The end of a robot joint's housing is closed by a plastic cap, and coolant mist has to stay out of the electronics behind it (IP54). The housing there is a Ø150 cylinder with a 3.5 mm wall, cut off by a plane that leans 13° from square. The cap has the same outside diameter and a 2.2 mm wall, and its edge is parallel to the cut. Three M3 screws pull it down against stops, which leave 2 mm between the two edges. Please design the seal for this gap. Caps come off for service, and the screws should not have to pull hard. We use 100 a year.

The gap is fixed by the cap's stops, so the seal must be soft enough to fill it without bending a thin plastic edge. Closed-cell foam does that and takes up no water. It has to be nitrile rubber (NBR) foam, because coolant mist carries oil, and oil swells the common EPDM foam.

It is 3 mm thick and is squeezed to 2 mm, by a third. That leaves it pressing on both edges even where the printed cap or the cast rim is a little uneven.

A leaning cut through a cylinder is an ellipse, longer by 1/cos 13° = 1.026. The ring therefore measures 153.3 x 149.4 mm outside and 146.8 x 143 mm inside. A round ring would stand off the rim at two sides. The outside stays 0.3 mm within the housing's surface, and the inside follows the housing's wall.

The ring is flat, with straight sides, so a simple knife cuts it from sheet.

Plain foam would not stay in its place: the ring is limp and only 3.2 mm wide, and can slip off the leaning rim while a cap goes on. The sheet therefore has adhesive on one face, an acrylic one, because oil softens the rubber-based kind. That face is stuck to the housing's clean rim, and the ring stays there when the cap comes off.

The model, in build123d:

```python
"""Large cap gasket."""

import math
from dataclasses import dataclass
from functools import cache
from build123d import *

SKIN = 1.52
SLIP = 0.03
BOARD = 1.6


@dataclass(frozen=True)
class Port:
    """A socket that takes a spigot, held by a ring of countersunk screws under a rubber band."""
    outer: float
    bore: float
    depth: float
    screw: int
    screw_length: int
    count: int
    set_back: float

    band = property(lambda p: (2 * p.outer - 1, 2 * p.outer + 2))  # inside and outside of its band, which is stretched on


LARGE_PORT = Port(outer=74, bore=69, depth=11, screw=4, screw_length=12, count=12, set_back=6)


@dataclass(frozen=True)
class Size:
    """One size of joint module. Heights run from the seam at the output toward the cap; the side port points along x."""
    name: str
    port: Port
    radius: float
    drop: float  # seam to the port's axis
    reach: float  # axis to the port's face
    rim: float  # middle of the slanted rim
    top: float
    gear_foot: float  # from here on
    roller_width: float
    cup_length: float
    tooth_width: float
    pitch_radius: float
    race: float
    race_bore: float
    flange: float
    gear_screw: tuple  # thread, length, count, radius
    output_screw: tuple
    stator: float
    air_gap: float
    stack: float
    winding: float
    shaft: float
    bearing: float
    seal: float
    tube: float
    tube_seat: float  # across its turned ends
    star: float
    lining: float  # across the friction washers
    disc: tuple  # disc spring: outside, inside, thickness
    discs: int  # how many are nested
    flats: float  # across the shaft's tail
    clip: tuple  # DIN 471: groove, back, lugs
    pin: float
    spring: tuple  # wire, outside
    lead_pitch: float
    pads: float  # axis to the board's pads for the motor's leads
    amps: float  # in each of them at rated torque

    roller_top = property(lambda s: s.gear_foot + s.roller_width)
    gear_top = property(lambda s: s.roller_top + s.cup_length)
    ledge = property(lambda s: s.gear_top + s.flange)
    ledge_top = property(lambda s: s.gear_foot + s.gear_screw[1] + 1)
    front_bearing = property(lambda s: s.gear_top + 6)
    iron = property(lambda s: s.front_bearing + BEARING_WIDTH + 2)
    rear_bearing = property(lambda s: s.iron + s.stack + s.winding + 2)
    deck = property(lambda s: s.rear_bearing + BEARING_WIDTH + BEARING_LIP)
    board = property(lambda s: s.deck + STANDOFF)
    cap_seat = property(lambda s: s.board + BOARD + STANDOFF)
    post_radius = property(lambda s: s.radius - 10)
    pin_radius = property(lambda s: s.star + 2.2)
    lead_radius = property(lambda s: max(s.stator - 6.5, s.star + 1.5))
    board_edge = property(lambda s: s.pads + 0.8 * s.lead_pitch)
    seat = property(lambda s: s.bearing + 0.01)  # H7
    shaft_bore = property(lambda s: 0.8 * s.shaft)
    shaft_end = property(lambda s: s.shaft - 0.5)
    tail = property(lambda s: s.shaft - SLIP)
    disc_seat = property(lambda s: PACK_FOOT - s.discs * s.disc[2] - DISC_CONE)
    shaft_top = property(lambda s: s.board - CHIP_HEIGHT - CHIP_GAP - RING_DISC)
    ring_seat = property(lambda s: s.board + BOARD + CHIP_HEIGHT + CHIP_GAP)
    hub_top = property(lambda s: s.gear_foot + 3)
    tube_top = property(lambda s: s.ring_seat + RING_HEIGHT)
    guard_seat = property(lambda s: s.tube_seat / 2 - 1)


LARGE = Size("Large", LARGE_PORT, radius=75, drop=86, reach=90, rim=148, top=180,
             gear_foot=9, roller_width=16, cup_length=36, tooth_width=14, pitch_radius=40, race=48, race_bore=20, flange=5,
             gear_screw=(5, 65, 12, 62.5), output_screw=(6, 20, 12, 38), stator=55, air_gap=33, stack=33, winding=7,
             shaft=12.5, bearing=18.5, seal=16, tube=15.88, tube_seat=15, lead_pitch=7.2, pads=48, amps=14,
             star=26, lining=36, disc=(39.6, 25.5, 0.5), discs=4, flats=23, clip=(23.9, 3, 4.4), pin=6, spring=(0.4, 7.4))
RIM_SLANT = 13
RIM_WALL = 3.5
BEARING_WIDTH = 7
STANDOFF = 15
BEARING_LIP = 2
CLIP_SEAT = 8.7
LINING = 0.5
DISC_CONE = 0.2
STAR_HEIGHT = CLIP_SEAT - 2 * SKIN - LINING
PACK_FOOT = STAR_HEIGHT - LINING - SKIN
RING_DISC = 1.5
RING_HEIGHT = 6
CHIP_HEIGHT = 0.9
CHIP_GAP = 0.4
GASKET = 3


@cache
def make_cap_gasket(s):
    """Closed-cell NBR foam, squeezed by a third. Its face at z = 0 is self-adhesive, and sticks to the housing's rim."""
    stretch = 1 / math.cos(math.radians(RIM_SLANT))
    with BuildPart() as gasket:
        with BuildSketch():
            Ellipse((s.radius - 0.3) * stretch, s.radius - 0.3)
            Ellipse((s.radius - RIM_WALL) * stretch, s.radius - RIM_WALL, mode=Mode.SUBTRACT)
        extrude(amount=GASKET)
    return gasket.part


result = make_cap_gasket(LARGE)
```
